- Closes the lower end of an air-driven magnet gripper; 3,000 a year. Datum: the axis, and z = 0 at the pad's back, up positive.
- Magnets, 28.8 mm across with R1.5 edges, descend inside to z = -4.25; they stray 0.4 mm sideways, 0.25 mm down. The sheet lies at z = -6, and distance costs pull.
- Rubber pad: 36.7 mm bore from z = 0 to -3, 39.7 mm below.
- Tube on z = 16: recess 38 mm wide, 2.7 deep, with a 1.5 mm O-ring in its top 1.2; 3 mm dowel at (16, 16); four M5 screws on a 40 mm square reach 11.5 mm down.
- Stop ring, 34/29.7 mm, from z = 16.7 to 18.7: 618 N.
- Front: R1/8 fitting at x = -8.7, z = 8.5. Other flanks, 26 mm out: M5 pairs, 16 mm apart, z = 10.
- Air 0.6 MPa, proof 0.9, 5 million cycles; it moves an 804 mm² piston at 0.6 m/s.

Only 1.75 mm separates magnets and sheet. I give 0.45 to clearance, 1.0 to the floor and 0.3 to keep metal behind the pad's face. The floor must be non-magnetic, so the piece is 6061-T6.

Clamped at the 29.7 mm pocket's wall, the floor would see 0.75 × 0.6 × 14.85² / 1² = 99 MPa at each cycle, close to the roughly 105 MPa that the anodised alloy endures. A fillet thickens the rim. R2 would bring it down to an estimated 81 MPa, but both strays together would drive the magnets' R1.5 edge 0.04 mm into the fillet. I make it R1.7: that leaves 0.05 mm at the worst, and the rim sees about 84 MPa, in proportion to the radius, still below 105.

The nose is 40 mm across, with a 37 mm neck that holds the pad's lip. A spigot 1.5 mm high centres the tube and leaves 1.2 mm for the O-ring. Its top is sunk 0.8 mm to seat the stop ring.

A 2 mm orifice from the port limits the piston's speed. Nose, pocket and spigot are turned from round bar, which leaves round corners; flanks and holes are milled, then all is anodised.

CAD program (CadQuery, mm):

```python
"""Face cover. Origin in the underside of the square."""

from math import cos, radians, sin, tan
import cadquery as cq

PILOT_PLAY = 0.08  # off the spigot; it leaves room for the coats
EDGE = 0.3
DRILL_POINT = 118
M5 = 5
M5_DRILL = 4.2
M5_MOUTH = 5.7
PIN_D, PIN_DRILL, PIN_REAM, PIN_CHIP_ROOM = 3, 2.8, 2.98, 0.5
DOWEL_SEAT_L = 4.5
DOWEL_AT = 16
FACE_DOWELS = [(DOWEL_AT, DOWEL_AT)]  # clocks the tube on its spigot
PAD_H = 6
COVER_W = 52
COVER_CORNER_D = 68.5
SCREW_SQUARE = 40
MOUNT_PITCH = 16  # M5 mounting holes, two in every flank but the port's
MOUNT_SIDES = (1, 2, 3)  # right, back and left
MOUNT_THREAD_L, MOUNT_DRILL_L = 8, 9.5
PORT_D = 9.728
PORT_DRILL = 8.6
PORT_THREAD_L = 9.2  # 7.4 of full thread for the longest R1/8 end, and the tap's lead of two pitches
PORT_L = 10.6  # room under that tap
PORT_MOUTH = 10.8
PORT_OFFSET = 8.7
ORIFICE_D = 2  # limits the piston to about 600 mm/s
FACE_H = 16
FACE_PORT_Z = 8.5
FACE_MOUNT_Z = 10
FACE_ORIFICE_SHIFT, FACE_ORIFICE_DROP = 1, 2.8
FACE_ORIFICE_AT = (-PORT_OFFSET - FACE_ORIFICE_SHIFT, FACE_PORT_Z - FACE_ORIFICE_DROP)
FACE_ORIFICE_L = 16
NOSE_D = 40
NOSE_SETBACK, NOSE_EDGE = 0.3, 0.6
NOSE_H = PAD_H - NOSE_SETBACK
NECK_D, NECK_H = 37, 3  # groove for the pad's lip
FLOOR_T = 1
FLOOR_R = 1.7  # clears the magnets' edge by 0.05 at the worst; the rim bends at every release: about 84 MPa at the highest pressure, 93 in the thinnest floor; anodised 6061-T6 endures 105
POCKET_D = 29.7
SEAL_STEP_D = 38
SPIGOT_H = 1.5
DAMPER_SEAT_H = 0.8
TIE_THREAD_L, TIE_DRILL_L = 13, 14.5
LOWER_DAMPER_D = 34
POCKET_FLOOR = FLOOR_T - NOSE_H


def flank(side):
    """A cover's flank: x to the right, y up, z out of the metal. Side 0 has the port, side 1 lies to its right."""
    a = radians(90 * side)
    out = cq.Vector(sin(a), -cos(a), 0)
    return cq.Workplane(cq.Plane(out * (COVER_W / 2), cq.Vector(cos(a), sin(a), 0), out))


def point_l(d):
    """The length of a drill's point."""
    return d / 2 / tan(radians(DRILL_POINT / 2))


def turned(points):
    """The solid of a half section, revolved about z."""
    return cq.Workplane("XZ").polyline(points).close().revolve(360, (0, 0, 0), (0, 1, 0)).val()


def drilled_hole(d, depth):
    """A blind hole that ends in the drill's point, from z = 0 down."""
    return turned([(0, 0), (0, -depth - point_l(d)), (d / 2, -depth), (d / 2, 0)])


def tapped_hole(d, thread_l, drill, drill_l, mouth, flat=False):
    """A countersunk blind thread, from z = 0 down."""
    tip = drill_l if flat else drill_l + point_l(drill)
    return turned([(0, 0), (0, -tip), (drill / 2, -drill_l), (drill / 2, -thread_l), (d / 2, -thread_l), (d / 2, (d - mouth) / 2), (mouth / 2, 0)])


def pin_seat(depth):
    """A chamfered, reamed blind hole that a pin is pressed into, from z = 0 down."""
    return tapped_hole(PIN_REAM, depth, PIN_DRILL, depth + PIN_CHIP_ROOM, PIN_D + 2 * EDGE)


def holes(workplane, hole, points):
    """Copies of a hole at these points of a workplane."""
    return workplane.pushPoints(points).eachpoint(lambda loc: hole.moved(loc), True)


def cover_block(height, port_x, port_z, mount_z):
    """The square with turned corners, the port and the mounting holes."""
    port = tapped_hole(PORT_D, PORT_THREAD_L, PORT_DRILL, PORT_L, PORT_MOUTH, flat=True)
    mount = tapped_hole(M5, MOUNT_THREAD_L, M5_DRILL, MOUNT_DRILL_L, M5_MOUTH)
    block = (
        cq.Workplane("XY")
        .rect(COVER_W, COVER_W)
        .extrude(height)
        .intersect(cq.Workplane("XY").circle(COVER_CORNER_D / 2).extrude(height))
        .faces("|Z")
        .edges()
        .chamfer(EDGE)
        .cut(holes(flank(0), port, [(port_x, port_z)]))
    )
    for side in MOUNT_SIDES:
        block = block.cut(holes(flank(side), mount, [(-MOUNT_PITCH / 2, mount_z), (MOUNT_PITCH / 2, mount_z)]))
    return block


block = cover_block(FACE_H, -PORT_OFFSET, FACE_PORT_Z, FACE_MOUNT_Z)
tie = tapped_hole(M5, TIE_THREAD_L, M5_DRILL, TIE_DRILL_L, M5_MOUTH, flat=True)
orifice = drilled_hole(ORIFICE_D, FACE_ORIFICE_L)
dowel_seat = pin_seat(DOWEL_SEAT_L)
spigot_d, top = SEAL_STEP_D - PILOT_PLAY, FACE_H + SPIGOT_H

# Nose with the pad's groove, and the spigot that centres the tube
nose = (
    cq.Workplane("XY")
    .workplane(offset=-NOSE_H)
    .circle(NOSE_D / 2)
    .extrude(NOSE_H - NECK_H)
    .faces("<Z")
    .edges()
    .chamfer(NOSE_EDGE)
)
neck = cq.Workplane("XY").circle(NECK_D / 2).extrude(-NECK_H)
spigot = cq.Workplane("XY").workplane(offset=FACE_H).circle(spigot_d / 2).extrude(SPIGOT_H)

# Magnet pocket and the stop ring's seat
pocket = (
    cq.Workplane("XY")
    .workplane(offset=POCKET_FLOOR)
    .circle(POCKET_D / 2)
    .extrude(top - POCKET_FLOOR)
    .faces("<Z")
    .edges()
    .fillet(FLOOR_R)
)
damper_seat = cq.Workplane("XY").workplane(offset=top).circle(LOWER_DAMPER_D / 2).extrude(-DAMPER_SEAT_H)

face = cq.Workplane("XY", origin=(0, 0, FACE_H))
screws = [(x, y) for x in (-SCREW_SQUARE / 2, SCREW_SQUARE / 2) for y in (-SCREW_SQUARE / 2, SCREW_SQUARE / 2)]
cover = (
    block.union(neck)
    .union(nose)
    .union(spigot)
    .cut(pocket)
    .cut(damper_seat)
    .faces(">Z")
    .edges()
    .chamfer(EDGE)
    .cut(holes(flank(0), orifice, [FACE_ORIFICE_AT]))
    .cut(holes(face, tie, screws))
    .cut(holes(face, dowel_seat, FACE_DOWELS))
)

result = cover
```
